Under the elbow of a robot arm, a greased reducer must be closed off so that nothing drips on the work below. The cover goes into a round well 95 mm across and 16 mm deep, against a flat seat with a 66 mm opening, a 1.5 mm O-ring on a 71.5 mm circle in a groove 1.15 mm deep, and twelve M3 threads on an 84 mm circle. It carries no drive load and must come off for service; yearly need is 1,000.

Only grease and the O-ring press on this piece, so a flat disc is enough. It is laser cut from 3 mm DC01 sheet and zinc plated against rust.

At 94 mm across it drops into the 95 mm well with 0.5 mm all round. The twelve holes are 3.4 mm and stand 22 mm apart along their circle, so the 3 mm disc stays flat on its seat and presses the O-ring evenly by 0.35 mm. The screws lie outside the O-ring, so they need no seals of their own.

Disc and 3 mm screw heads together take 6 mm of the well's 16 mm. Nothing stands out below the arm to catch on work or cables.

The model, in CadQuery:

```python
"""Elbow cover."""

import cadquery as cq

CLEAR = {3: 3.4, 4: 4.5, 5: 5.5, 6: 6.6, 8: 9}

COVER_D = 94
COVER_T = 3

result = (
    cq.Workplane("XY")
    .circle(COVER_D / 2)
    .extrude(COVER_T)
    .faces(">Z")
    .workplane(origin=(0, 0, COVER_T))
    .polarArray(42, 0, 360, 12)
    .hole(CLEAR[3])
)
```
